This part closes a fuel tank's 31 mm opening, carries a dial above and hangs a tube below, and must pass a magnet's field while holding 0.68 bar with no path for fuel; 20,000 are needed a year. Heights count from the tank face: four 1/4 inch screws with 9.5 mm heads stand on a 51.5 mm circle, a nitrile ring 36.8 x 29.4 x 2 mm seals, a 10.5 mm tube ends at -11.4 with a loose bush flange (10.4 x 1.5 mm) on top that must be held down, and an 8 mm magnet turns on the axis above it, on a pivot that needs a floor at +1.3. The dial is 40 mm across with its underside at +3.5 and its two 6.4 mm ears at +7, on M2.5 screws 47.5 mm apart, one ear having a 4 mm key at its side, while the tube can put 4 N m of bending into its joint.

A closed, non-magnetic body with many features at this volume points to die-cast aluminium A380, with the sealing face, bores and threads machined in one set-up. A blind 9 mm well gives the magnet 0.5 mm all round and ends in a 2 mm wall, which sees only 0.26 MPa. Below it a 10.6 mm seat takes the tube; its shoulder at -9.9 traps the bush flange. The boss is 17 mm across, and its thin lip is crimped on the tube to back up the retaining compound against the 4 N m.

The groove is 1.5 mm deep, so the 2 mm gasket is squeezed by a quarter when the flange lands. A 30 mm spigot centres the head and holds the gasket. The dial sits in a rim that is cut into four arcs: the screw heads reach in to a radius of 21 mm and would otherwise hit it. One notch is wider for the keyed ear, so the dial can't go on reversed.

CAD program (FreeCAD, mm):

```python
"""Head."""

from math import atan2, cos, radians, sin, sqrt, tan

import FreeCAD as App
import Part
from FreeCAD import Vector

CAST_DRAFT = 3
CAST_R = 0.5
CRIMP, CRIMP_L = 0.2, 2  # a ring die closes a sleeve and necks what is in it: depth, and run-out to each side
BOLT_CIRCLE, BOLT_HOLE = 51.5, 6.5  # small four-bolt gauge flange, for 1/4 inch cap screws
FLANGE_W, FLANGE_BOW, FLANGE_T, FLANGE_R = 45.5, 53, 5, 3.5
RIM_OD, RIM_ID, RIM_H, RIM_GAP = 44.4, 40.4, 5, 9.5
SCREW_SPAN, POST_W, POST_H, POST_BLEND = 47.5, 6, 2, 1
SCREW_D = 2.5
BOSS_D, BOSS_L = 17, 21
LIP_D, LIP_L, JAWS, JAW_MARK = 12.5, 2, 6, 0.6  # the lip is crimped all round on the tube, and each jaw scallops its edge
DIAL_FLOOR = 3.3
SPIGOT_D, SPIGOT_WALL, SPIGOT_H = 30, 2, 3  # centres the head in the tank's opening
WELL_D, WELL_WALL = 9, 2  # blind well of the drive magnet
SEAT_D, SEAT_DEPTH, SEAT_LEAD = 10.6, 9.9, 0.2  # the drawn tube slips in, and retaining compound fills the play
GROOVE_D, GROOVE_DEPTH = 41.6, 1.5  # the flange lands on the tank with the gasket squeezed by a quarter, the thinnest, of 1.8, by a sixth
TUBE_D = 10.5
EAR_W = 6.4
KEY_W = 4
EAR_PLAY = 0.4
EAR_Z = FLANGE_T + POST_H

ORIGIN, X_AXIS, Z_AXIS = Vector(0, 0, 0), Vector(1, 0, 0), Vector(0, 0, 1)


def profile(points, y=0):
    """A face across the Y axis, from its (x, z) corners."""
    corners = [Vector(x, y, z) for x, z in points]
    return Part.Face(Part.makePolygon(corners + corners[:1]))


def turned(points):
    """A profile of (radius, height) points, revolved about the Z axis."""
    return profile(points).revolve(ORIGIN, Z_AXIS, 360)


def rectangle(x, y, z, width, length):
    """A level rectangular wire, centred on a point."""
    w, l = width / 2, length / 2
    return Part.makePolygon([
        Vector(x - w, y - l, z),
        Vector(x + w, y - l, z),
        Vector(x + w, y + l, z),
        Vector(x - w, y + l, z),
        Vector(x - w, y - l, z),
    ])


def notch(x, y, width, length, depth):
    """A drafted cutter that reaches down from the top of the dial rim."""
    draft = 2 * depth * tan(radians(CAST_DRAFT))
    top = FLANGE_T + RIM_H
    return Part.makeLoft([
        rectangle(x, y, top, width, length),
        rectangle(x, y, top - depth, width - draft, length - draft),
    ], True, True)


def neck(diameter, z):
    """The ring by which a crimp at z narrows a round face: taken from an outside, added to a bore."""
    r = diameter / 2
    low, high = Vector(r, 0, z - CRIMP_L), Vector(r, 0, z + CRIMP_L)
    outer_high, outer_low = Vector(r + CRIMP, 0, z + CRIMP_L), Vector(r + CRIMP, 0, z - CRIMP_L)
    wire = Part.Wire([
        Part.Arc(low, Vector(r - CRIMP, 0, z), high).toShape(),
        Part.LineSegment(high, outer_high).toShape(),
        Part.LineSegment(outer_high, outer_low).toShape(),
        Part.LineSegment(outer_low, low).toShape(),
    ])
    return Part.Face(wire).revolve(ORIGIN, Z_AXIS, 360)


def flange_outline(z):
    """The outline of the drafted flange at a height."""
    half, bow = FLANGE_W / 2, FLANGE_BOW / 2
    inset = z * tan(radians(CAST_DRAFT / 2))
    rise = bow - half
    bow_r = (half ** 2 + rise ** 2) / (2 * rise)

    # Centre of the corner's rounding, and the direction in which it meets the bow
    x = half - FLANGE_R
    y = sqrt((bow_r - FLANGE_R) ** 2 - x ** 2)
    angle = atan2(y, x)
    y += bow - bow_r

    r = FLANGE_R - inset
    side = Vector(x + r, y, 0)
    corner = Vector(x + r * cos(angle / 2), y + r * sin(angle / 2), 0)
    shoulder = Vector(x + r * cos(angle), y + r * sin(angle), 0)
    crown = Vector(0, bow - inset, 0)

    edges = []
    for s in (1, -1):
        edges += [
            Part.LineSegment(Vector(side.x, -side.y, 0) * s, side * s).toShape(),
            Part.Arc(side * s, corner * s, shoulder * s).toShape(),
            Part.Arc(shoulder * s, crown * s, Vector(-shoulder.x, shoulder.y, 0) * s).toShape(),
            Part.Arc(
                Vector(-shoulder.x, shoulder.y, 0) * s,
                Vector(-corner.x, corner.y, 0) * s,
                Vector(-side.x, side.y, 0) * s,
            ).toShape(),
        ]
    wire = Part.Wire(edges)
    wire.translate(Vector(0, 0, z))
    return wire


def make_casting():
    """The head without its holes."""
    head = Part.makeLoft([flange_outline(0), flange_outline(EAR_Z)], True, True)

    # The screw posts are flush with the flange's sides, and blend into its face
    slope, top = tan(radians(CAST_DRAFT)), FLANGE_T + RIM_H
    inner, outer = POST_W / 2, POST_W / 2 + FLANGE_W
    beside = profile([
        (inner + FLANGE_T * slope, FLANGE_T),
        (outer - FLANGE_T * slope, FLANGE_T),
        (outer, 2 * FLANGE_T),
        (inner, 2 * FLANGE_T),
    ], FLANGE_BOW).extrude(Vector(0, -2 * FLANGE_BOW, 0))
    beside = beside.makeFillet(
        POST_BLEND, [edge for edge in beside.Edges if abs(edge.CenterOfMass.y) < 0.01]
    )
    head = head.cut(beside).cut(beside.mirror(ORIGIN, X_AXIS))
    head = head.makeFillet(CAST_R, [
        edge for edge in head.Edges
        if edge.CenterOfMass.z > FLANGE_T - 0.01 and edge.CenterOfMass.Length > RIM_ID / 2
    ])
    head = head.cut(Part.makeCylinder((RIM_ID + RIM_OD) / 4, POST_H, Vector(0, 0, FLANGE_T)))

    # Dial rim: four arcs, open at the bolts and notched for the dial's ears
    head = head.fuse(turned([
        (RIM_ID / 2, FLANGE_T),
        (RIM_OD / 2, FLANGE_T),
        (RIM_OD / 2 - RIM_H * slope, top),
        (RIM_ID / 2 + RIM_H * slope, top),
    ])).removeSplitter()
    gap = notch(RIM_ID / 2, 0, RIM_GAP, RIM_GAP, RIM_H)
    for angle in (45, 135, 225, 315):
        head = head.cut(gap.rotated(ORIGIN, Z_AXIS, angle))
    for key, side in ((KEY_W, 1), (0, -1)):
        head = head.cut(
            notch(key / 2, side * RIM_ID / 2, EAR_W + key + 2 * EAR_PLAY, RIM_GAP, top - EAR_Z)
        )

    # The dial's sunk floor
    floor = turned([
        (0, DIAL_FLOOR),
        (RIM_ID / 2 - (FLANGE_T - DIAL_FLOOR) * slope, DIAL_FLOOR),
        (RIM_ID / 2, FLANGE_T),
        (0, FLANGE_T),
    ])
    floor = floor.makeFillet(CAST_R, [
        edge for edge in floor.Edges
        if isinstance(edge.Curve, Part.Circle) and edge.Curve.Center.z < DIAL_FLOOR + 0.01
    ])
    head = head.cut(floor)

    # Tube boss with its lip, and the spigot
    boss = turned([
        (0, 0),
        (0, -BOSS_L - LIP_L),
        (LIP_D / 2 - LIP_L * slope, -BOSS_L - LIP_L),
        (LIP_D / 2, -BOSS_L),
        (BOSS_D / 2 - BOSS_L * slope / 2, -BOSS_L),
        (BOSS_D / 2, 0),
    ])
    boss = boss.makeFillet(1, [
        edge for edge in boss.Edges
        if isinstance(edge.Curve, Part.Circle)
        and abs(edge.Curve.Center.z + BOSS_L) < 0.01
        and edge.Curve.Radius > LIP_D / 2 + 0.01
    ])
    r = SPIGOT_D / 2
    spigot = turned([
        (r - SPIGOT_WALL, 0),
        (r - SPIGOT_WALL + SPIGOT_H * slope, -SPIGOT_H),
        (r, -SPIGOT_H),
        (r, 0),
    ])
    head = head.fuse(boss).fuse(spigot).removeSplitter()
    return head.makeFillet(2 * CAST_R, [
        edge for edge in head.Edges
        if isinstance(edge.Curve, Part.Circle)
        and edge.isClosed()
        and abs(edge.Curve.Center.z) < 0.01
        and edge.Curve.Radius < r - 0.01
    ])


crimped = True

end = -BOSS_L - LIP_L
mouth = Vector(0, 0, end)

head = make_casting()
head = head.cut(Part.makeCylinder(WELL_D / 2, BOSS_L + LIP_L + DIAL_FLOOR - WELL_WALL, mouth))
head = head.cut(Part.makeCylinder(SEAT_D / 2, BOSS_L + LIP_L - SEAT_DEPTH, mouth))
head = head.cut(Part.makeCone(SEAT_D / 2 + SEAT_LEAD, SEAT_D / 2, SEAT_LEAD, mouth))
head = head.cut(
    Part.makeCylinder(GROOVE_D / 2, GROOVE_DEPTH).cut(Part.makeCylinder(SPIGOT_D / 2, GROOVE_DEPTH))
)
bolt_hole = Part.makeCylinder(BOLT_HOLE / 2, FLANGE_T, Vector(BOLT_CIRCLE / 2, 0, 0))
for angle in (45, 135, 225, 315):
    head = head.cut(bolt_hole.rotated(ORIGIN, Z_AXIS, angle))
for side in (1, -1):
    head = head.cut(Part.makeCylinder(SCREW_D / 2, EAR_Z, Vector(0, side * SCREW_SPAN / 2, 0)))
head = head.removeSplitter()

if crimped:
    head = head.fuse(neck(TUBE_D, end))
    head = head.cut(neck(LIP_D - SEAT_D + TUBE_D, end))
    head = head.cut(Part.makeCylinder(BOSS_D / 2, 2 * CRIMP_L, Vector(0, 0, end - 2 * CRIMP_L)))
    jaw = Part.makeSphere(2 * JAW_MARK, Vector(LIP_D / 2, 0, end - JAW_MARK))
    for i in range(JAWS):
        head = head.cut(jaw.rotated(ORIGIN, Z_AXIS, i * 360 / JAWS))

result = head.removeSplitter()
Part.show(result)
```
